The rod wanted here pushes and pulls a drone's retracting leg. At one end it seats on a brass nut, which has a spigot 5.56 mm in diameter and 5 mm long. The datum is that seat. A 3.96 mm cross pin joins the rod to the leg at 47 mm from the datum, in a fork with a 7.5 mm slot. The rod slides through a guide bore of 7.4 mm. As the leg rises, an M4 screw runs up to 40.1 mm into the rod from the nut's end. Landing hard compresses it with 530 N. It is exposed to rain and dust. Production is 200 a year.

Guide and fork allow 7 mm of diameter, and the screw needs a hole up the middle. I bore the rod 5.4 mm for a depth of 42 mm. The M4 screw then runs clear and stops about 2 mm short of the bottom.

From there on the rod is solid, so the cross hole at 47 mm has full metal round it. The hole is 4 mm, and the rod ends 4.5 mm past its centre. Total length is 51.5 mm.

At the nut's end the bore opens to 5.6 mm for 6 mm, to take the spigot and its retaining compound. The chamfered mouth there is the smallest section, 8.3 mm². Under 530 N it sees 64 MPa, well below the yield of 6061-T6. Aluminium keeps the moving mass low and doesn't rust, and the part is plain turning with one cross-drilled hole.

The model, in build123d:

```python
"""Push rod."""

import math
from build123d import *

BREAK, LEAD_IN = 0.3, 0.5  # chamfers
LEG_SPLAY = 17
HORN = (19, 26)  # the actuator's axle, from the leg's pivot
LUG_S = 119
LUG_O = 19
ACT_L = 96
NUT_SPIGOT = 5.6
NUT_SPIGOT_L = 5
ROD_D, ROD_BORE, ROD_BORE_L, ROD_END, ROD_PIN = 7, 5.4, 42, 4.5, 4
NOSE_L = 4.5


def lug_from_horn(swing):
    """Where the rod's eye lies from the actuator's axle, (x, z), with the leg swung out so far."""
    a = math.radians(LEG_SPLAY + swing)
    return LUG_S * math.sin(a) + LUG_O * math.cos(a) - HORN[0], LUG_O * math.sin(a) - LUG_S * math.cos(a) - HORN[1]


ACT_OPEN = math.hypot(*lug_from_horn(0))
NUT_U = ACT_L - NOSE_L  # the nut rests on the nose with the leg down
ROD_L = round(ACT_OPEN - NUT_U + ROD_END, 1)
ROD_EYE = ACT_OPEN - NUT_U
DOWN = (Align.CENTER, Align.CENTER, Align.MAX)


def lead_in(d, size=LEAD_IN):
    """Chamfers the mouth of a hole that goes down from each current location."""
    Cone(d / 2, d / 2 + size, size, align=DOWN, mode=Mode.SUBTRACT)


with BuildPart() as rod:
    Cylinder(ROD_D / 2, ROD_L, align=DOWN)
    chamfer(rod.edges().group_by(Axis.Z)[0], LEAD_IN)
    Cylinder(ROD_BORE / 2, ROD_BORE_L, align=DOWN, mode=Mode.SUBTRACT)
    Cylinder(NUT_SPIGOT / 2, NUT_SPIGOT_L + 1, align=DOWN, mode=Mode.SUBTRACT)
    lead_in(NUT_SPIGOT, BREAK)
    with Locations((0, 0, -ROD_EYE)):
        Cylinder(ROD_PIN / 2, ROD_D, rotation=(90, 0, 0), mode=Mode.SUBTRACT)

result = rod.part
```
